The robot's waist turns ±170° and must be stopped mechanically 1 to 3° beyond that. Please design the piece on the turning side that hits the fixed post.

Heights are from the underside of the base, radii from the waist axis. The turret offers a flat upright seat at radius 156, with two M12 threads 23 deep at height 303, 26 mm either side of the centre line. The post stands on the opposite side at zero. It fills radii 154 to 179, is 39 wide at height 120 and tapers to 22 wide at its top, at 262. The base's top face lies at 218 and must not be touched; the turret's deck ends at 325.

In the worst crash the post bends at 24 kN, pushing sideways near its top. Your piece must outlast it. We need 1,500 a year, for dusty halls.

The post is meant to bend, so the dog only has to stay stiff at 24 kN. It is laser-cut from 20 mm S355, with the bolt holes drilled, and painted. Bolted to the seat, it fills radii 156 to 176, so it meets the post over its whole thickness.

The shape is a wedge that points down. Its sides meet the post's top corners at about height 260, where dog and post together are some 24 mm from centre to centre. At that radius this stops the waist about 1° past 170°. The rounded tip ends near 233, 15 mm clear of the base.

The blow acts 21 mm below the wedge's root. There two legs, each about 11.6 mm wide, stand beside a triangular window: 24 kN × 21/28.4 = 17.7 kN a leg, or 76 MPa. The legs' own bending adds to that and is to be tested. The head widens to 82 mm to take the two 13 mm holes.

The model, in CadQuery:

```python
"""J1 stop dog, drawn lying flat: x runs across it, y is the height above the underside of the base, and z runs from its outer face, at radius 176, to the seat at 156."""

import cadquery as cq

DOG_BOLTS = [(-26, 303), (26, 303)]
T = 20

window = (
    cq.Workplane("XY")
    .polyline([(-10, 286), (0, 254), (10, 286)])
    .close()
    .extrude(T)
    .edges("|Z and >Y")
    .fillet(4)
    .edges("|Z and <Y")
    .fillet(3)
)

J1_STOP_DOG = (
    cq.Workplane("XY")
    .polyline([(-41, 319), (-41, 289), (-20, 281), (0, 222), (20, 281), (41, 289), (41, 319)])
    .close()
    .extrude(T)
    .edges("|Z and (<X or >X)")
    .fillet(6)
    .edges("|Z")
    .edges(cq.selectors.BoxSelector((-21, 280, -1), (21, 282, T + 1)))
    .fillet(8)
    .edges("|Z and <Y")
    .fillet(5)
    .cut(window)
    .faces(">Z")
    .workplane(origin=(0, 0, 0))
    .pushPoints(DOG_BOLTS)
    .hole(13)
)

result = J1_STOP_DOG
```
